- End stop of an air cylinder: it sits on the piston's face and meets the cap's flat spigot, a ring from 24.6 to 39.3 mm. Bore 40 mm.
- With bare metal the piston could travel 75.5 mm. With a buffer on each side the stroke must be 70 to 72 mm.
- It takes 0.7 J a blow, peaking near 5 kN, and 1,508 N at rest.
- On restart, air from the middle must reach the piston's whole face at once.
- A plastic boss stands on the same axis. From the piston's face, its 18 mm neck runs from 0.3 to 1.6 mm, then steps out to 20.25 mm. No air may pass between boss and piston, and this joint also has to hold the buffer.
- Greased air, −10 to 60 °C.
- Two per cylinder: 40,000 a year.

One TPU moulding does three jobs: stop, gasket and its own fastening.

The stop is a raised ring, 36 over 27 mm and 2.5 mm thick, which leaves 75.5 − 5 = 70.5 mm of stroke. Six notches, 3 mm wide and 1 mm deep, let air out across the piston's face while the ring still touches the cap. About 360 mm² of contact remains, so the load at rest gives 4.2 MPa and the 5 kN peak 14 MPa.

The gasket is an inner ring, 2 mm thick, with a 17.5 mm bore that grips the 18 mm neck. The boss's step squeezes it to 1.6 mm, by 20%, which seals the joint and holds the buffer. A 1.5 mm web joins the two rings.

The back is flat and lies on the mould's parting, and the outside has 1° of draft.

CAD program (OpenSCAD, mm):

```openscad
// Buffer. The notches let air onto the whole piston face at the stop; the inner ring seals the boss to the piston.

$fn = 96;

STROKE = 70;
TRAVEL = STROKE + 0.5;  // the standard allows +2/0 on the stroke
LENGTH = 105 + STROKE;  // between the mounting faces
CAP_L = 33;
DRAFT = 1;
EDGE = 0.5;
SPIGOT_L = 6;
BARREL_L = LENGTH - 2 * CAP_L;
LAND = 1.4;
RING_PLAY = 0.25;
CUP_W = 3.25;
MAGNET_W = 3;
WEAR_W = 4;
MAGNET_Z = 2 * LAND + CUP_W + RING_PLAY;
WEAR_Z = MAGNET_Z + MAGNET_W + RING_PLAY + LAND;
REAR_CUP_Z = WEAR_Z + WEAR_W + RING_PLAY + LAND;
PISTON_L = REAR_CUP_Z + CUP_W + RING_PLAY + LAND;
BUFFER_D = 36;
BUFFER_ID = 27;
NOTCHES = 6;
NOTCH_W = 3;
// the buffer's inner ring grips the neck and is squeezed 20 %
WEB_L = 1.5;
GASKET_ID = 17.5;
GASKET_D = 22;
GASKET_L = 2;
BUFFER_L = (BARREL_L - TRAVEL - PISTON_L) / 2 - SPIGOT_L;

// What a diameter changes over this length of cone.
function taper(length, angle) = 2 * length * tan(angle);

// Turns a contour of [diameter, z] points about the z axis.
module revolved(contour) {
    rotate_extrude()
        polygon([for (p = contour) [p[0] / 2, p[1]]]);
}

module buffer() {
    difference() {
        revolved([
            [GASKET_ID, 0],
            [BUFFER_D, 0],
            [BUFFER_D - taper(BUFFER_L, DRAFT), BUFFER_L],
            [BUFFER_ID, BUFFER_L],
            [BUFFER_ID - 2 * EDGE, WEB_L],
            [GASKET_D + 2 * EDGE, WEB_L],
            [GASKET_D, GASKET_L],
            [GASKET_ID, GASKET_L]
        ]);
        for (i = [0 : NOTCHES - 1])
            rotate([0, 0, i * 360 / NOTCHES])
                translate([BUFFER_D / 2 - (BUFFER_D - BUFFER_ID + NOTCH_W) / 2, -NOTCH_W / 2, WEB_L])
                    cube([BUFFER_D - BUFFER_ID + NOTCH_W, NOTCH_W, BUFFER_L]);
    }
}

buffer();
```
